- Needed: the moving half of a robot's waist stop, 300 a year. It rides under the cast aluminium shoulder and strikes a fixed steel bar at either end of travel.
- Datum: the waist axis and the shoulder's flat underside.
- Shoulder: a round-ended pocket 52 × 18 mm, 12 deep, its long side tangential and its middle at radius 102; two M6 threads in its floor, 34 mm apart.
- Bar: tip 18 mm wide, radius 92 to 112, top 1 mm below the underside.
- Free ring to travel in: radius 88 to 112, down to 11 mm below the underside.
- Force: up to 17 kN, tangential, from either side. The bar is meant to bend; this piece is not.
- Dry, indoors.

Seventeen kilonewtons on a small nose calls for strong steel, and the aluminium round it needs a large bearing face. I mill the dog from a block of 42CrMo4, foot first, and blacken it.

The foot fills the 52 × 18 pocket with 0.03 mm of play and is 12 deep, so the pocket's walls take the push, and the screws keep the dog from tipping out. The edges that enter first have a 0.5 mm chamfer.

The nose is 12 mm wide, 16 mm radially and 10 high. It keeps 1 mm off the bottom of its ring and overlaps the bar by 9. As the bar bends it leans away and bears on the nose's lower edge, so bending at the root is 17 000 × 10 / (16 × 12² / 6) = 443 MPa, which quenched and tempered 42CrMo4, with a yield point of about 750 MPa, carries. The two M6 heads sink 6.5 mm into the foot on either side of the nose, so nothing else can touch the bar.

The part in OpenSCAD (millimetres):

```openscad
// Stop dog. z = 0 is the shoulder's underside and z looks up; y points outward from the waist axis, which stands at x = 0, y = -102.

$fn = 96;
eps = 0.01;

LEAD = 0.5;  // lead-in chamfer of seats
SLIP = 0.03;  // clearance of a pilot, taken off the shaft
CLEAR = 6.6;  // M6
SINK = 11;  // M6
DOG_FOOT = [18, 12];  // the foot's width and depth
DOG_NOSE = [12, 16];
DOG_NOSE_R = 1;
DOG_NOSE_H = 10;
DOG_SCREWS = [17, -17];
DOG_HEAD_Z = 6.5;

// Its foot lies above z = 0, sunk in the shoulder.
module foot() {
    r = (DOG_FOOT[0] - SLIP) / 2;
    hull()
        for (x = DOG_SCREWS)
            translate([x, 0, 0]) {
                cylinder(r = r, h = DOG_FOOT[1] - LEAD);
                cylinder(r = r - LEAD, h = DOG_FOOT[1]);
            }
}

module nose() {
    translate([0, 0, -DOG_NOSE_H])
        linear_extrude(DOG_NOSE_H + 1)
            offset(r = DOG_NOSE_R)
                square(DOG_NOSE - 2 * [DOG_NOSE_R, DOG_NOSE_R], center = true);
}

module screw_hole() {
    // heads
    translate([0, 0, -1])
        cylinder(d = SINK, h = DOG_HEAD_Z + 1);
    // screws
    translate([0, 0, DOG_HEAD_Z - 0.5])
        cylinder(d = CLEAR, h = DOG_FOOT[1] - DOG_HEAD_Z + 0.5 + eps);
}

difference() {
    union() {
        foot();
        nose();
    }
    for (x = DOG_SCREWS)
        translate([x, 0, 0])
            screw_hole();
}
```
